A stepper motor has to stand off a flat 6 mm plate, with its belt running between the two.

- Datum: the motor axis at the plate's outer face.
- Motor: flange 56.4 mm square and 5 mm thick, pilot 38.1 x 1.6, holes on a 47.14 mm square, shaft 21 mm long, mass 0.45 kg.
- Pulley: 16 mm long, 16 mm across; its belt runs 11.5 mm from the hub end, which faces the motor.
- The belt's centre must lie 5.5 mm above the plate. It leaves at 54° below the horizontal, toward a 25 mm pulley 61.7 mm away.
- The plate has M4 slots on the motor's hole pattern, except at the corner nearest the belt, and a 10 mm hole on the axis for the shaft's end.
- A circuit board's edge lies 33 mm above the axis.
- Belt pull up to 86 N.
- Yearly need: 500.

The belt plane sets the height. Belt centre at 5.5 mm, 11.5 mm to the hub's end and 2 mm to the motor face, enough to clear its 1.6 mm pilot, add up to 19 mm. That leaves 1 mm between pulley and plate. The 21 mm shaft ends 2 mm inside the plate's 10 mm hole.

I mill the mount from 6061-T6 plate as one 56 mm square block, the size of the motor. Its top stays 5 mm under the circuit board. Separate pillars would be cheaper, but they would not centre the motor or resist the belt's pull as stiffly.

A 38.2 mm bore right through locates the pilot and leaves room for the pulley. A 30 mm wide mouth opens from it at 54° below the horizontal to let the belt out. The mouth takes away the fourth corner, so three M4 threads remain, which suits the plate's three slots.

The threads run right through. One screw enters from the motor side by 7 mm and another from the plate side by 8 mm, so they don't meet in 19 mm.

The part in build123d (millimetres):

```python
"""Motor mount. Stands the motor off the plate. The origin is the brief's datum; z runs toward the motor, and y is up"""

from collections import namedtuple
from build123d import *

Z = Vector(0, 0, 1)
THREAD_PITCH = {2: 0.4, 2.5: 0.45, 3: 0.5, 4: 0.7, 5: 0.8}
LEAD_IN = 0.3  # chamfer at the bore's motor end
Stepper = namedtuple("Stepper", "side length pitch hole deep pilot pilot_h shaft shaft_l flat_l front rear corner")
NEMA23 = Stepper(56.4, 41, 47.14, 5.1, 5, 38.1, 1.6, 6.35, 21, 15, 5, 14, 4)
MOTOR_LEAN = 36  # degrees from the vertical, from the 25 mm pulley up to the motor
MOUNT_SIZE = 56
MOUNT_R = 4
MOUNT_H = 19
MOUNT_MOUTH = 30
MOUNT_CORNERS = ((-1, -1), (-1, 1), (1, 1))


def aim(at, way, across=None):
    """The place whose z runs along way, with its x along across."""
    return Plane(origin=Vector(at), z_dir=Vector(way), x_dir=across).location


def both(size):
    return (-size / 2, size / 2)


def middle(span):
    return (span[0] + span[1]) / 2


def extent(span):
    return span[1] - span[0]


def patch(u, v, radius=0, mode=Mode.ADD):
    """A rectangle between two spans, in the open sketch."""
    with Locations((middle(u), middle(v))):
        if radius:
            RectangleRounded(abs(extent(u)), abs(extent(v)), radius, mode=mode)
        else:
            Rectangle(abs(extent(u)), abs(extent(v)), mode=mode)


def outline(corners, plane=Plane.XY):
    """A sketch through corners (u, v) or (u, v, radius)."""
    area = sum(a[0] * b[1] - b[0] * a[1] for a, b in zip(corners, [*corners[1:], corners[0]]))
    with BuildSketch(plane) as sketch:
        Polygon(*[c[:2] for c in (corners if area > 0 else corners[::-1])], align=None)
        for u, v, radius in (c for c in corners if len(c) > 2 and c[2]):
            fillet(sketch.vertices().sort_by_distance((u, v, 0))[0], radius)
    return sketch.sketch


def half_section(outside, inside=()):
    """Half the section of a turned piece: both contours as (radius, z), from its lower end up."""
    inside = inside or [(0, outside[0][1]), (0, outside[-1][1])]
    return outline([*outside, *inside[::-1]], Plane.XZ)


Bore = namedtuple("Bore", "kind at along d depth blind head lead pitch", defaults=(False, None, 0, 0))


def tapped(at, along, m, depth, blind=False, pitch=0):
    return Bore("tap", Vector(at), along, m, depth, blind, pitch=pitch or THREAD_PITCH[m])


def bored(at, along, d, depth, blind=False):
    """H7 seat with a lead-in; a blind one has a flat shoulder."""
    return Bore("bore", Vector(at), along, d, depth, blind, lead=LEAD_IN)


def pilot(hole):
    """Diameter and depth of the drill that goes ahead of a tap or reamer."""
    if hole.kind == "tap":
        return round(hole.d - hole.pitch, 2), hole.depth + 3 * hole.pitch
    return round((hole.d - 0.2) * 20) / 20, hole.depth + 1


def drill(holes):
    """Cuts the holes in the open part."""
    cutters = []
    for hole in holes:
        r = hole.d / 2
        wall = [(hole.head[0] / 2, 0), (hole.head[0] / 2, hole.head[1]), (r, hole.head[1])] if hole.head else [(r + hole.lead, 0), (r, hole.lead)] if hole.lead else [(r, 0)]
        wall.append((r, hole.depth))
        if hole.blind and hole.kind in ("tap", "ream"):
            d, deep = pilot(hole)
            wall += [(d / 2, hole.depth), (d / 2, deep)]
        cutters.append(Solid.revolve(half_section(wall).face(), 360, Axis.Z).moved(aim(hole.at, hole.along)))
    add(cutters, mode=Mode.SUBTRACT)


MOUNT_HOLES = [bored((0, 0, MOUNT_H), -Z, NEMA23.pilot + 0.1, MOUNT_H),  # NEMA 23 face
               *(tapped((u * NEMA23.pitch / 2, v * NEMA23.pitch / 2, MOUNT_H), -Z, 4, MOUNT_H) for u, v in MOUNT_CORNERS)]

with BuildPart() as mount:
    with BuildSketch():
        RectangleRounded(MOUNT_SIZE, MOUNT_SIZE, MOUNT_R)
        with Locations(Rot(0, 0, MOTOR_LEAN - 90)):  # way out for the belt
            patch((0, MOUNT_SIZE), both(MOUNT_MOUTH), mode=Mode.SUBTRACT)
    extrude(amount=MOUNT_H)
    drill(MOUNT_HOLES)

result = mount.part
```
